A surgeon's handle swings in a ring, and this part carries the ring on a vertical axis above a chassis. Fifty are needed a year. Datum: the pivot centre; x across, y to the rear, z up.
- Two 608 bearings (22 x 7 mm), outer faces at z = ±42; an 11 mm axle collar turns outside each.
- The ring is 62 mm high and needs 100 mm of clear width.
- Chassis face at z = -86, with M5 screws from below at x = ±61.
- On top, a bracket with M3 screws at x = ±17. Underneath, a friction clamp with M3 screws at x = 16, y = ±7.
- A stop on the rear face, y = 13, with M5 screws at x = ±22, z = -37.
- Cover posts on the front face, y = -13, with M4 screws from behind at x = ±61, z = 37 and -55.
- Worst load: 42 N m from the handle, and 700 N of thrust on each bearing.

The bearings must share one axis and the load is high for a light part, so I mill the frame in one piece from 26 mm thick 6061-T6 and bore it from the top and from below. A bolted frame would need aligning.

The window is 112 x 64 mm, which leaves 1 mm above and below the ring. Bars and legs are 10 mm wide. Each bearing seat is 7 mm deep at 21.99 mm for a press fit, with a 17 mm hole behind it that leaves a shoulder for the outer ring and clears the inner one.

The weakest place is the bar at a bearing seat, with 2 mm of metal in front and behind. 700 N in the middle of a 112 mm beam with fixed ends gives 9.8 N m, about 120 MPa there; the alloy yields near 275. The legs see about 34 MPa at the post holes. Their M5 threads are 13 mm deep, since each leg hangs on one screw.

The part in CadQuery (millimetres):

```python
"""Gimbal frame."""

import cadquery as cq

THREAD = {1.6: 0.35, 2: 0.4, 3: 0.5, 4: 0.7, 5: 0.8, 14: 1}
BOOT_Z = 198
CHASSIS_Z = 110
CHASSIS_T = 5
PIVOT_RISE = 3
GIMBAL_T = 26
BAR = 10
FRAME_X = 66
FRAME_Z = 42
FRAME_FOOT = BOOT_Z + PIVOT_RISE - CHASSIS_Z - CHASSIS_T
LEG_X = FRAME_X - BAR / 2
COVER_POSTS = [(x, z) for x in (-LEG_X, LEG_X) for z in (37, -55)]
BEARING_D = 22
BEARING_W = 7
AXLE_ROOM = 17
BEARING_SEAT = BEARING_D - 0.01
PLATE_SCREW = 17
CLAMP_FEET = ((-16, -7), (-16, 7))
STOP_SCREW_X = 22


def on(body, plane, points):
    return body.copyWorkplane(cq.Workplane(plane)).pushPoints(points)


def tapped(body, plane, points, d, depth):
    """Blind tapped holes, with their cores drilled three pitches deeper."""
    body = on(body, plane, points).hole(d, depth)
    return on(body, plane, points).hole(d - THREAD[d], depth + 3 * THREAD[d])


def window(height, z):
    return (
        cq.Workplane("XY")
        .box(2 * (FRAME_X - BAR), 2 * GIMBAL_T, height)
        .edges("|Y")
        .fillet(7)
        .translate((0, 0, z))
    )


# Faces that carry a bearing, z outward: the frame's top and its underside (x reversed).
top = cq.Plane((0, 0, FRAME_Z), (1, 0, 0), (0, 0, 1))
underside = cq.Plane((0, 0, -FRAME_Z), (-1, 0, 0), (0, 0, -1))
feet = cq.Plane((0, 0, -FRAME_FOOT), (-1, 0, 0), (0, 0, -1))
stop_face = cq.Plane((0, GIMBAL_T / 2, BAR / 2 - FRAME_Z), (1, 0, 0), (0, 1, 0))

part = (
    cq.Workplane("XY")
    .box(2 * FRAME_X, GIMBAL_T, FRAME_Z + FRAME_FOOT)
    .translate((0, 0, (FRAME_Z - FRAME_FOOT) / 2))
    .edges("|Y and >Z")
    .fillet(4)
    .cut(window(2 * (FRAME_Z - BAR), 0))
    .cut(window(FRAME_FOOT, -FRAME_Z - FRAME_FOOT / 2))
)

# Two seats; the bracket is screwed on beside the first, the friction clamp beside the second.
for face in (top, underside):
    part = on(part, face, [(0, 0)]).cboreHole(AXLE_ROOM, BEARING_SEAT, BEARING_W, BAR)
part = tapped(part, top, [(-PLATE_SCREW, 0), (PLATE_SCREW, 0)], 3, 7)
part = on(part, underside, CLAMP_FEET).hole(3, BAR)

part = tapped(part, feet, [(-LEG_X, 0), (LEG_X, 0)], 5, 13)
part = tapped(part, stop_face, [(-STOP_SCREW_X, 0), (STOP_SCREW_X, 0)], 5, 14)
part = part.cut(
    cq.Workplane("XZ").pushPoints(COVER_POSTS).circle(4.5 / 2).extrude(GIMBAL_T, both=True)
)

result = part
```
